Tooth forces press a sliding 12.7 mm round steel rack away from its pinion, and this piece holds it up. Measured from the rack's axis, the rack's lowest point must run 6.35 mm down, since that height sets the play in the gears. The piece lies loose in a pocket of an aluminium body: 26 mm long, 15 mm wide, with a flat floor 11.8 mm below the axis and 5.5 mm radii along its lower corners. It gets there by sliding along a 21 mm round passage above the pocket and dropping in. The load is 107 N downward, and it arrives up to 11.5 mm from the middle, on either side depending on the direction of travel. The rack moves 8 mm each way in the gears' grease. Its round part is 38.1 mm long with 0.3 mm chamfers. A piston follows at each end, with a thinner hub that misses the saddle and a rubber seal 34.3 mm from the rack's middle. We need 5,000 a year.

The load's position decides the length. It must land on the piece at 11.5 mm from the middle, or the rack tips over the end. At 25.7 mm long, with chamfered ends, the piece bears out to 12.55 mm and still has 0.3 mm of play in its pocket.

In the last 0.8 mm of travel the rack itself falls short: its round part then ends 19.05 - 0.3 - 8 = 10.75 mm from the middle, inside the load. A longer support can't mend that. The overhang leaves 107 x 0.8 = 86 N mm, which puts about 5.5 N on the piston's seal, 15.55 mm further out, and the rack can tilt a little there. A rack 40 mm long, with each piston 0.95 mm shorter, would reach 11.7 mm and keep the load on the piece throughout.

The section is the same from end to end, so I press it from bronze powder standing on end and sinter it. The die then forms the thickness under the rack, 11.8 - 6.35 = 5.45 mm, which is the size that sets the gear play. Bronze runs well on steel in grease.

The saddle's radius is 6.38 mm, 0.03 mm more than the rack's, so the rack settles on the bottom and doesn't wedge between the sides. The back follows the pocket's floor and corner radii and is 14.9 mm wide. Chamfers of 0.3 mm at both ends lead it into the pocket and the rack onto it. It needs no fastening, because the rack holds it down.

The model, in OpenSCAD:

```openscad
// Rack support.

$fn = 96;

INCH = 25.4;
LEAD_IN = 0.3;  // chamfer of bores and of what goes into them
// pocket of the rack support, its floor below the rack's axis
BED_L = 26;
BED_W = 15;
BED_R = 5.5;
BED_FLOOR = 11.8;
RACK_D = INCH / 2;
// the tooth force meets the saddle 11.5 from its middle
SUPPORT_L = BED_L - 0.3;
SUPPORT_W = BED_W - 0.1;
SADDLE_R = RACK_D / 2 + 0.03;
SUPPORT_H = 6.8;
SUPPORT_LAND = 0.15;

function arc(centre, r, from, to) =
    let (n = ceil(abs(to - from) * $fn / 360))
    [for (i = [0:n]) let (a = from + (to - from) * i / n) centre + r * [cos(a), sin(a)]];

function inner_points(points) = [for (i = [1:len(points) - 2]) points[i]];

// The rack support's outline: its back lies in the pocket, and the rack in its saddle.
// Drawn about the rack's axis, x up, counterclockwise.
function support_section(inset = 0) =
    let (
        lip_r = 2 * LEAD_IN,
        saddle_x = SADDLE_R - RACK_D / 2,
        back_x = BED_FLOOR - BED_R,
        back_y = SUPPORT_W / 2 - BED_R,
        lip_x = SUPPORT_H - BED_FLOOR - lip_r,
        flank_y = SUPPORT_W / 2 - lip_r,
        // the inner lips touch the saddle
        lip_a = acos((saddle_x - lip_x) / (SADDLE_R + lip_r)),
        lip_y = (SADDLE_R + lip_r) * sin(lip_a)
    )
    concat(
        arc([-back_x, -back_y], BED_R - inset, 180, 270),
        arc([lip_x, -flank_y], lip_r - inset, 270, 360),
        arc([lip_x, -lip_y], lip_r - inset, 0, lip_a),
        inner_points(arc([saddle_x, 0], SADDLE_R + inset, 180 + lip_a, 180 - lip_a)),
        arc([lip_x, lip_y], lip_r - inset, -lip_a, 0),
        arc([lip_x, flank_y], lip_r - inset, 0, 90),
        arc([-back_x, back_y], BED_R - inset, 90, 180)
    );

// Joins the support's sections, given as [z, inset] from the bottom up
module loft(layers) {
    n = len(support_section());
    top = len(layers) - 1;
    polyhedron(
        points = [for (l = layers) for (p = support_section(l[1])) [p[0], p[1], l[0]]],
        faces = concat(
            [[for (i = [0:n - 1]) i]],
            [for (k = [0:top - 1]) for (i = [0:n - 1])
                let (j = (i + 1) % n)
                [k * n + i, (k + 1) * n + i, (k + 1) * n + j, k * n + j]],
            [[for (i = [0:n - 1]) top * n + n - 1 - i]]
        ),
        convexity = 4
    );
}

module support() {
    end = SUPPORT_L / 2;
    // Lead-ins for the pocket and the rack; each ends in a narrow land
    loft([
        [-end, SUPPORT_LAND + LEAD_IN],
        [-end + LEAD_IN, SUPPORT_LAND],
        [-end + LEAD_IN, 0],
        [end - LEAD_IN, 0],
        [end - LEAD_IN, SUPPORT_LAND],
        [end, SUPPORT_LAND + LEAD_IN]
    ]);
}

support();
```
